This piece closes the bottom of a plug-in relay and plugs it into an 11-pin socket; 300,000 a year. Heights count from the face toward the socket. Below it stand a post, 7.95 mm at the root and 14.2 long, and its key, 2.3 wide, 1.2 high and 12.7 long. Eleven tubular pins of 2.36 mm sit on a 19.05 mm circle, the key midway between two; their beads bear on the face and their rims are flared 2.4 mm above it.

A square cover, 33.6 mm inside, has its mouth at 2 mm. It has a 7 x 2.7 mm window on each side at right angles to the key, starting at 5 mm, and a notch 4.4 wide and 3.35 deep on the key's side. Four legs of a deck, with 1.3 x 2 mm spigots, bear at 7.2 mm height, 14 mm toward the windows and 10.4 mm the other way. The cover passes on 60 N, in or out. Neighbouring pins carry 250 V in a 40 °C panel.

Pins at 250 V in a warm panel call for a stiff, flame-retardant insulator, so I mould it in PBT-GF30 V0. The tool parts under the two catches, and the sides taper 0.6 degrees both ways from there.

The floor under the pins is 2.4 mm, as their flared rims need; a round well thins it to that from the 3.6 mm just outside. I core the post with a 4.8 mm bore, which leaves walls of about 1.6 mm instead of a thick lump that would sink.

Each catch is 6.6 mm wide and overlaps the cover by about 0.7 mm. Its back slopes 15 degrees to draw the cover down without end play. The price is that 30 N a side pushes the cover outward with up to 8 N, so the pull needs a test. A 4 mm tongue fills the notch and lets the cover on one way only.

Four pads carry the legs. Their holes are hexagons 1.22 mm across flats, so each 1.3 mm spigot presses on six narrow lines.

The model, in CadQuery:

```python
"""Base. Z counts from the cover's mouth, 2 mm above the face toward the socket."""

import cadquery as cq
from math import cos, radians, sin, tan

DRAFT = 0.6
PLAY = 0.2  # running fits of mouldings
SLIP = 0.1  # pegs, rivets and shanks in their holes
GRIP = 0.08
WINDOW_W, WINDOW_AT, WINDOW_L = 7, 3, 2.7
INDEX_W, INDEX_H = 4, 1  # a tongue of the base in a notch of the cover, which fits one way round only
PINS = 11
PIN_CIRCLE = 19.05
PIN_D = 2.36
POST_D, POST_L, KEY_W, KEY_H, KEY_L = 7.95, 14.2, 2.3, 1.2, 12.7
FLARE_R = 0.2
BASE, BASE_H, RIM, DISC_D, DISC_T = 33.3, 4, 2, 32, 2
BASE_FLOOR, PIN_FLOOR, WELL_D, POST_BORE = 1.6, 2.4, 25, 4.8
BLOCK, BLOCK_H, PAD_W, PAD_H, PAD_Z = 4.4, 7.2, 4, 5.2, 11
LUG_W, LUG_H, LUG_SLOPE, CATCH, CATCH_LAND, CATCH_SLOPE = 9.6, 6.4, 58, 0.85, 0.6, 15
CATCH_AT = WINDOW_AT + 0.15  # the catches' sloping backs draw the cover's ledges down on the deck
LEG_Y = 14
LEG_Z = 10.4
SPIGOT_D, SPIGOT_L = 1.3, 2  # on each leg, pressed into a hexagonal hole in the base


def pin_place(number):
    """Pins count clockwise from the key, seen from their tips."""
    angle = radians((number - 0.5) * 360 / PINS)
    return PIN_CIRCLE / 2 * sin(angle), -PIN_CIRCLE / 2 * cos(angle)


def rounded(width, height, radius):
    return cq.Sketch().rect(width, height).vertices().fillet(radius)


def level(z, x=0, y=0):
    return cq.Workplane("XY", origin=(x, y, z))


corner = BASE - BLOCK - SLIP
outline = rounded(BASE, BASE, 0.5)
base = (
    level(CATCH_AT).placeSketch(outline).extrude(BASE_H - CATCH_AT, taper=DRAFT)
    .union(level(CATCH_AT).placeSketch(outline).extrude(-CATCH_AT, taper=DRAFT))
)

block = (
    level(BASE_H)
    .placeSketch(rounded(BLOCK, BLOCK, 0.5))
    .extrude(BLOCK_H - BASE_H, taper=1)
    .edges(">Z").fillet(0.4)
)
for x in (-corner / 2, corner / 2):
    for y in (-corner / 2, corner / 2):
        base = base.union(block.translate((x, y, 0)))

pocket = (
    level(BASE_FLOOR)
    .placeSketch(rounded(BASE - 2 * RIM, BASE - 2 * RIM, 1))
    .extrude(BLOCK_H, taper=-1)
    .edges("<Z").fillet(0.5)
)
base = base.cut(pocket)

# pads for the deck's legs
pads = (
    level(BASE_FLOOR)
    .rarray(corner, 2 * PAD_Z, 2, 2)
    .rect(BLOCK, PAD_W)
    .extrude(PAD_H - BASE_FLOOR, taper=1)
)
spigot_holes = (
    level(PAD_H)
    .rarray(2 * LEG_Y, 2 * LEG_Z, 2, 2)
    .polygon(6, (SPIGOT_D - GRIP) / cos(radians(30)))
    .extrude(-SPIGOT_L - 2 * PLAY)
)
base = base.union(pads).cut(spigot_holes)

index = level(CATCH_AT, y=-BASE / 2).rect(INDEX_W, 2 * INDEX_H).extrude(-CATCH_AT, taper=DRAFT)
base = base.union(index)

lug = (
    cq.Workplane("YZ", origin=(BASE / 2 - RIM + PLAY / 2, 0, (BASE_H + LUG_H) / 2))
    .placeSketch(cq.Sketch().trapezoid(LUG_W, LUG_H - BASE_H, LUG_SLOPE).vertices(">Y").fillet(0.8))
    .extrude(RIM - PLAY)
)
# catch, with a ramp for the cover
catch = (
    cq.Workplane("XZ", origin=(BASE / 2, 0, CATCH_AT))
    .polyline([
        (-PLAY, -(CATCH + PLAY) * tan(radians(CATCH_SLOPE))),
        (CATCH, 0),
        (CATCH, CATCH_LAND),
        (-PLAY, WINDOW_AT + WINDOW_L - CATCH_AT),
    ])
    .close()
    .extrude((WINDOW_W - 2 * PLAY) / 2, both=True)
)
base = base.union(lug).union(catch).union(lug.mirror("YZ")).union(catch.mirror("YZ"))

disc = level(0).circle(DISC_D / 2).extrude(-DISC_T).edges("<Z").fillet(0.5)
post = level(-DISC_T).circle(POST_D / 2).extrude(-POST_L, taper=DRAFT).edges("<Z").fillet(1.2)
key = (
    level(-DISC_T, y=-POST_D / 2)
    .placeSketch(rounded(KEY_W, 2 * KEY_H, 0.6))
    .extrude(-KEY_L, taper=DRAFT)
)
base = base.union(disc).union(post).union(key)

well = level(PIN_FLOOR - DISC_T).circle(WELL_D / 2).extrude(BASE_FLOOR).edges("<Z").fillet(0.5)
bore = (
    level(PIN_FLOOR - DISC_T)
    .circle(POST_BORE / 2)
    .extrude(BASE_FLOOR - PIN_FLOOR - POST_L, taper=1)
)
base = base.cut(well).cut(bore)

result = (
    base.copyWorkplane(level(PIN_FLOOR - DISC_T))
    .pushPoints([pin_place(n + 1) for n in range(PINS)])
    .cskHole(PIN_D + SLIP, PIN_D + SLIP + FLARE_R, 90, depth=PIN_FLOOR)
)
```
